Four of these pins join the swinging arms of a robotic mower's cutter to the plastic carrier of its motor. Datum: the outer face of the carrier's outer cheek, depth measured inward, mm.

- Outer cheek: from 0 to about 3, hole Ø5.96.
- Arm: from about 4 to 12.5, hole Ø6.2; it turns on the pin.
- Inner cheek: from 13 to 16.6, hole Ø5.96.
- On two of the pins a tension spring of 0.7 wire hooks on at depth 21.
- Motor housing at depth 26; a chassis wall 5.5 outside the datum face.
- If the disc stops the mower against a root, the arm pushes across the pin with 100 N.
- Wet clippings. The yearly need is 240,000.

The space allows one pin from outside and no nut behind it. So the pin has a head and holds by its fit: the 6 mm shank is pressed into the cheeks' 5.96 mm holes, with a short knurl rolled under the head to grip the outer one. A plain shank would hold by that 0.04 mm alone, which plastic loses as it creeps; the knurl's 24 ridges measure 6.1 mm over their crests and bite 0.07 mm into the hole's wall. The knurl is 2.5 mm long, so that it ends inside the cheek, which is only 2.75 mm thick at the upper pins. The arm's 6.2 mm eye turns freely on the plain shank.

With cheeks some 10 mm apart, 100 N bends the pin with 100 × 10 / 4 = 250 N mm, or 12 MPa, so 6 mm is ample. The head is 10.5 mm across and 3.6 mm high, which clears the chassis wall. The shank is 25 mm long and ends just short of the motor housing.

A groove 1.6 mm wide and 5 mm in diameter keeps the spring's hook at its depth, outside the loaded span. All four pins carry it, so there is only one kind to make and fit. Stainless wire, headed in one blow, suits the wet and the 240,000 a year.

CAD program (CadQuery, mm):

```python
"""Pivot pin, knurled just under its head, where it grips the carrier's outer cheek; the arm turns on the plain shank, and a deck spring hooks into the groove."""

import cadquery as cq

PIVOT_PIN = (25, 10.5, 3.6)                                  # length, head and its height
PIN_GROOVE_D, HOOK_GROOVE = 5, (20.2, 1.6)                   # where the groove for a deck spring's hook begins, and its width
PIVOT_D = 6
KNURL = (2.5, 6.1, 24)                                       # length, diameter over its crests, and number of ridges


def ring(bore, outside, z0, z1):
    return cq.Workplane("XY", origin=(0, 0, z0)).circle(outside / 2).circle(bore / 2).extrude(z1 - z0)


def make_headed_pin(length, head_d, head_h, groove, groove_w):
    """A pivot pin whose head bears on z = 0, the cheek's outer face, with a knurl under the head and a groove for a spring's hook; depth runs toward -Z."""
    knurl_l, knurl_d, ridges = KNURL
    crest = knurl_d / 2
    head = cq.Workplane("XY").circle(head_d / 2).extrude(head_h).faces(">Z").edges().fillet(head_h * 0.6)
    shank = cq.Workplane("XY").circle(PIVOT_D / 2).extrude(-length).faces("<Z").edges().chamfer(0.6)
    pin = head.union(shank).cut(ring(PIN_GROOVE_D, head_d, -groove - groove_w, -groove))
    ridge = (
        cq.Workplane("XY", origin=(0, 0, -knurl_l))
        .polyline([(0, 0), (-0.2, 0.2), (-0.2, -0.2)])
        .close()
        .extrude(knurl_l + 1)                                # the ridges run on into the head
        .val()
    )
    knurl = cq.Workplane("XY").polarArray(crest, 0, 360, ridges).eachpoint(lambda loc: ridge.moved(loc))
    return pin.union(knurl)


result = make_headed_pin(*PIVOT_PIN, *HOOK_GROOVE)
```
